Eight servos of a robot hand need a frame, 40 mm long, between a plate in front and a base behind. Datum: the pack's centre line, y across, z up.

- Servo: case 34 x 20 x 23 mm, long side fore and aft, output face 40 mm from the centre line. Three face up at y 0 and ±21.5, one down at y 0, two to each side at z 0 and -24.
- Bolts: M3 from both ends at y ±35.5, z 30, 21.5 and -38.5, entering 4 mm in front and 5 mm behind.
- Leads: a 28 mm square way down the middle.

A servo's cord pulls forward with up to 200 N, 8 mm above its output face. A servo must come out singly for repair, without disturbing the bolts. The motors run warm. We build 10 hands a year.

Single servos must come out, and there is no space between them for screws: at 21.5 mm pitch only 1.1 mm of wall remains between pockets. So each servo drops into a pocket of 34.2 x 20.4 mm and is held by a snap hook at each end.

A hook is 8 mm wide and 1.6 thick, with a 0.7 mm barb. Bending it aside over 23 mm strains it by 1.5 x 1.6 x 0.7 / 23² = 0.3%. The frame is printed in PETG on end, so the hooks lie along the layers.

The cord's 200 N goes into the end wall. Its 8 mm lever puts 200 x 8 / 34 = 47 N on the far hook, or about 20 MPa with the bending from the barb.

Two ribs, 8 mm thick, carry the pockets, and four corner rails join them round the bolts. Each bolt position has an M3 insert at both ends, so front and rear can be undone separately.

The model, in CadQuery:

```python
"""Rear rack."""

import cadquery as cq

RACK_L = 40
CORE = 28  # the cable way down the middle of the pack
TIES = [(s * 35.5, z) for s in (-1, 1) for z in (30, 21.5, -38.5)]
M3_HOLE = 3.4
INSERTS = {2: 3, 3: 4, 4: 6}  # thread: length of the heat-set insert
SERVO_L = 34
SERVO_W = 20
SERVO_H = 23
FACE, SERVO_PITCH, POCKET_PLAY, END_PLAY = 40, 21.5, 0.2, 0.1
RIB, RAIL = 8, 8  # the racks' end ribs and corner rails
HOOK_W, HOOK_T, HOOK_HEAD, BARB, HOOK_SLIT = 8, 1.6, 1.2, 0.7, 0.6  # the snap hooks that hold the servos
TOP, NEAR, BOTTOM, FAR = 0, 90, 180, 270  # faces of the pack
SERVOS = [  # job, face, across
    ("index flexor", TOP, SERVO_PITCH),
    ("middle flexor", TOP, 0),
    ("ring flexor", TOP, -SERVO_PITCH),
    ("middle extensor", BOTTOM, 0),
    ("thumb flexor", FAR, 24),
    ("thumb extensor", FAR, 0),
    ("little extensor", NEAR, -24),
    ("little flexor", NEAR, 0),
]
UP = (True, True, False)


def hook(height):
    """A snap hook that stands on the origin, and catches a part of that height which lies toward -x."""
    catch = height + END_PLAY
    return (
        cq.Workplane("XZ")
        .polyline([(0, 0), (HOOK_T, 0), (HOOK_T, catch + HOOK_HEAD), (0, catch + HOOK_HEAD), (-BARB, catch + 0.2), (-BARB, catch), (0, catch)])
        .close()
        .extrude(HOOK_W / 2, both=True)
    )


def seated(part):
    """Copies of a part, one at the seat of each servo."""
    return [
        part.translate((RACK_L / 2, across, FACE - SERVO_H)).rotate((0, 0, 0), (1, 0, 0), face)
        for job, face, across in SERVOS
    ]


long, wide = SERVO_L + 2 * END_PLAY, SERVO_W + 2 * POCKET_PLAY
edge, wall = TIES[-1][0] + RAIL / 2, (RACK_L - long) / 2
rails = [(TIES[0][1] - TIES[1][1] + RAIL, (TIES[0][1] + TIES[1][1]) / 2), (RAIL - 0.6, TIES[2][1])]  # height, place

rib = (
    cq.Workplane("YZ")
    .rect(2 * edge - 4, 2 * (FACE - 6))
    .extrude(RIB)
    .edges("|X")
    .fillet(3)
    .cut(cq.Workplane("YZ").rect(CORE, CORE).extrude(RIB).edges("|X").fillet(4))
    .union(
        cq.Workplane("YZ")
        .pushPoints([(s * (edge - 6), TIES[2][1] + 4) for s in (-1, 1)])
        .rect(8, 8)
        .extrude(RIB)
    )
)
frame = rib.union(rib.translate((RACK_L - RIB, 0, 0)))

for h, z in rails:
    frame = frame.union(
        cq.Workplane("YZ")
        .pushPoints([(s * TIES[-1][0], z) for s in (-1, 1)])
        .rect(RAIL - 0.6, h)
        .extrude(RACK_L)
        .edges("|X")
        .fillet(1.5)
    )

walls = cq.Workplane("XY").rarray(RACK_L - wall, 1, 2, 1).box(wall, SERVO_W + 2, SERVO_H, centered=UP)
for part in seated(walls):
    frame = frame.union(part)

pocket = (
    cq.Workplane("XY")
    .box(long, wide, SERVO_H + 5, centered=UP)
    .union(cq.Workplane("XY").box(RACK_L, HOOK_W + 2 * HOOK_SLIT, SERVO_H + 5, centered=UP))
)
for part in seated(pocket):
    frame = frame.cut(part)

catch = hook(SERVO_H).translate((long / 2, 0, 0))
for arm in (catch, catch.rotate((0, 0, 0), (0, 0, 1), 180)):
    for part in seated(arm):
        frame = frame.union(part)

frame = frame.cut(cq.Workplane("YZ").pushPoints(TIES).circle(M3_HOLE / 2).extrude(RACK_L))
# the rear rack has inserts at both ends
for x in (0, RACK_L - INSERTS[3] - 1.5):
    frame = frame.cut(
        cq.Workplane("YZ", origin=(x, 0, 0)).pushPoints(TIES).circle(4 / 2).extrude(INSERTS[3] + 1.5)
    )

result = frame
```
